A drone films the ground through a board camera that needs a closed housing below its lid. Datum: the lid's underside, at its centre; depths run downward.

- Lid: 53 × 80 mm with cut corners; a locating lip 44.2 × 64.2 mm, 1.5 mm deep; four 2.2 mm tapping screws at (±17, ±37), put in from below.
- Camera: 32 mm square board centred at (0, −12), its underside 4.5 mm deep; 2.2 mm tapping screws on a 28 mm square, put in from above.
- Lens: 14 mm across, its tip 18.5 mm deep. The front glass is 6 mm across and sits 1 mm inside the tip.
- Window: glass disc, 20 × 1 mm, to be bonded in.
- View clear to 45° from straight down.
- One cable leaves through the floor behind the lens: six thin wires in a braid, about 4 mm thick. Its outer plug is fitted once the cable is through.
- Grass, dust and a light shower; it hangs from soft mounts, so it should be light.
- 100 a year.

Sintered PA12 gives a light tub with posts, hood and window seat in one piece, printed with the open side up. The floor is 1.6 mm thick. The sides thicken from 1.6 mm at the top to 2 mm at the floor, and the hood's wall is 3 to 4.7 mm. The sides taper from 48 × 68 mm at the top to 39 × 61 mm at the floor, 15.5 mm down, and a 2 mm flange matches the lid.

The lens is deeper than the floor, so only a round hood goes lower, by 6 mm. This keeps the rest of the tub shallow. The glass drops in from above onto a 1 mm lip at the hood's end, so it can't fall out if the bond fails. The lip's opening is 16 mm across. A 45° ray from the edge of the front glass, 3 mm off the axis, moves out 4 mm by the lip's lower edge and passes at 7 mm, inside the 8 mm radius.

Four 5 mm posts carry the camera by screws cut straight into the nylon. A 6 mm hole at (0, 22) lets the cable out, to be sealed with glue.

The part in CadQuery (millimetres):

```python
"""Camera housing. The lid's underside is at z = 124.5, and z points up."""

import cadquery as cq

CLEAR = {2: 2.4, 2.5: 2.9, 3: 3.4}  # ISO 273 medium
TAPPING_PILOT = 1.7
PLAY = 0.3  # a side, round the window
CAMERA_W, CAMERA_L, CAMERA_CORNER, CAMERA_TOP, CAMERA_LID_T = 53, 80, 5, 127, 2.5
HOUSING_MOUTH, HOUSING_FLOOR, HOUSING_Z = (48, 68), (39, 61), 109
HOOD_D, HOOD_H, LENS_Y = 28, 6, -12
CAMERA_SEAM, HOUSING_FLANGE_T, HOUSING_WALL = CAMERA_TOP - CAMERA_LID_T, 2, 1.6
HOUSING_SCREWS = [(x, y) for x in (-17, 17) for y in (-37, 37)]
SENSOR_PITCH = 28
SENSOR_Z = 120
GLASS_D = 20
GLASS_Z = HOUSING_Z - HOOD_H + 1
CAMERA_HOLE_AT, CAMERA_HOLE = (0, 22), 6


def square(pitch):
    return [(x * pitch / 2, y * pitch / 2) for x, y in ((-1, -1), (1, -1), (1, 1), (-1, 1))]


def level(z):
    return cq.Workplane("XY", origin=(0, 0, z))


def rounded(size, radius, z):
    return cq.Sketch().rect(*size).vertices().fillet(radius).moved(cq.Location((0, 0, z)))


neck = CAMERA_SEAM - HOUSING_FLANGE_T
body = (
    cq.Workplane("XY")
    .placeSketch(rounded(HOUSING_FLOOR, 3.5, HOUSING_Z), rounded(HOUSING_MOUTH, 3.5, neck))
    .loft()
)
flange = (
    level(neck)
    .rect(CAMERA_W, CAMERA_L)
    .extrude(HOUSING_FLANGE_T)
    .edges("|Z")
    .chamfer(CAMERA_CORNER)
    .edges("|Z")
    .fillet(2)
)
hood = cq.Workplane(
    obj=cq.Solid.makeCone(
        HOOD_D / 2 - 1, HOOD_D / 2 + 1, HOOD_H, cq.Vector(0, LENS_Y, HOUSING_Z - HOOD_H), cq.Vector(0, 0, 1)
    )
)
body = body.union(flange).union(hood)

# Room, window seat and the camera's posts
room = (
    cq.Workplane("XY")
    .placeSketch(
        *[
            rounded([v - 2 * HOUSING_WALL for v in size], 2, z)
            for z, size in (
                (HOUSING_Z + HOUSING_WALL, HOUSING_FLOOR),
                (neck, HOUSING_MOUTH),
                (CAMERA_SEAM, HOUSING_MOUTH),
            )
        ]
    )
    .loft(ruled=True)
)
window = level(GLASS_Z).center(0, LENS_Y).circle(GLASS_D / 2 + PLAY).extrude(2 * HOOD_H)
aperture = level(GLASS_Z).center(0, LENS_Y).circle(GLASS_D / 2 - 2).extrude(-HOOD_H)
body = body.cut(room).cut(window).cut(aperture)

sensor = level(SENSOR_Z).center(0, LENS_Y).pushPoints(square(SENSOR_PITCH))
posts = sensor.circle(2.5).extrude(-(SENSOR_Z - HOUSING_Z - 1))
pilots = (
    level(SENSOR_Z)
    .center(0, LENS_Y)
    .pushPoints(square(SENSOR_PITCH))
    .circle(TAPPING_PILOT / 2)
    .extrude(-6.5)
)
screws = level(CAMERA_SEAM).pushPoints(HOUSING_SCREWS).circle(CLEAR[2] / 2).extrude(-HOUSING_FLANGE_T)
camera_hole = level(HOUSING_Z).center(*CAMERA_HOLE_AT).circle(CAMERA_HOLE / 2).extrude(2 * HOUSING_WALL)

result = body.union(posts).cut(pilots).cut(screws).cut(camera_hole)
```
